- Electrical contact in the end wall of a plastic AA cell holder. It joins a cell or a spring to a soldered lead, or a cell to a spring.
- The wall is 1.7 mm thick, but 1.1 mm at the contact, where a recess thins it, with a 3.2 mm hole. Between wall and contact lies the eye of a 0.6 mm spring wire, 3.2 mm inside, or a plastic pad of the same thickness.
- Outside, the wall has a round recess, 9.4 mm across and 0.6 mm deep.
- In one place the eyelet goes in through a spring's narrow end, 5.4 mm inside.
- In two of its three places a cell's pip, up to 5.5 mm across, presses on it with about 5 N.
- Carries 0.8 A at a motor start.
- Must hold for good, without loose parts. Three in each holder, 150,000 a year.

An eyelet that is set in place clamps the wire and makes the contact in one stroke. It is headed from brass C260, which conducts and solders well and is soft enough to spread without splitting at random.

The barrel is 3 mm outside, for 0.2 mm of room in the hole and in the spring's eye. Its 2.2 mm bore leaves a 0.4 mm wall that the setting tool can open.

Between flange and petals it grips 1.7 mm: 1.1 mm of wall and 0.6 mm of wire or pad.

The flange is 4.8 mm across and 0.3 mm thick. It covers the eye's opening, yet still passes the spring's 5.4 mm end. Its edge is bevelled.

Outside, the barrel is split into four petals, 2.2 mm wide and 5.4 mm over the star. A star spreads with less force on the plastic than a full rolled rim. At 0.3 mm the petals lie below the recess's edge.

CAD program (CadQuery, mm):

```python
"""Contact eyelet."""

import cadquery as cq

END_WALL = 1.7
RECESS_DEPTH = 0.6
EYELET_D = 3
EYELET_BORE = 2.2
EYELET_FLANGE, EYELET_FLANGE_T, EYELET_EDGE = 4.8, 0.3, 0.15  # the flange, and the anvil behind it, pass through the spring's tip, 5.4 inside
PETALS, PETAL_T, PETAL_W, PETAL_R = 4, 0.3, 2.2, 2.7
SPRING_WIRE = 0.6
EYELET_GRIP = END_WALL - RECESS_DEPTH + SPRING_WIRE

EYELET_TOP = EYELET_GRIP + EYELET_FLANGE_T
EYELET_RIM = (EYELET_FLANGE / 2, EYELET_GRIP), (EYELET_FLANGE / 2, EYELET_TOP - EYELET_EDGE), (EYELET_FLANGE / 2 - 3 * EYELET_EDGE, EYELET_TOP)


def eyelet_tube(length):
    """Barrel and bevelled flange; z = 0 is the floor of the wall's outer recess, +z points at the cell, and the barrel reaches length past the floor."""
    return (
        cq.Workplane("XZ")
        .polyline([(EYELET_BORE / 2, -length), (EYELET_D / 2, -length), (EYELET_D / 2, EYELET_GRIP),
                   *EYELET_RIM, (EYELET_BORE / 2, EYELET_TOP)])
        .close()
        .revolve(360, (0, 0), (0, 1))
    )


def make_contact_eyelet():
    """As set: the barrel's end is split into a star."""
    petal = (
        cq.Workplane("XY", origin=(0, 0, -PETAL_T))
        .box(2 * PETAL_R, PETAL_W, PETAL_T, centered=(False, True, False))
    )
    star = cq.Workplane("XY")
    for i in range(PETALS):
        star = star.add(petal.rotate((0, 0, 0), (0, 0, 1), (180 + 360 * i) / PETALS))
    ring = cq.Workplane("XY").circle(PETAL_R).circle(EYELET_BORE / 2).extrude(-PETAL_T)
    return eyelet_tube(PETAL_T).union(star.combine().intersect(ring))


result = make_contact_eyelet()
```
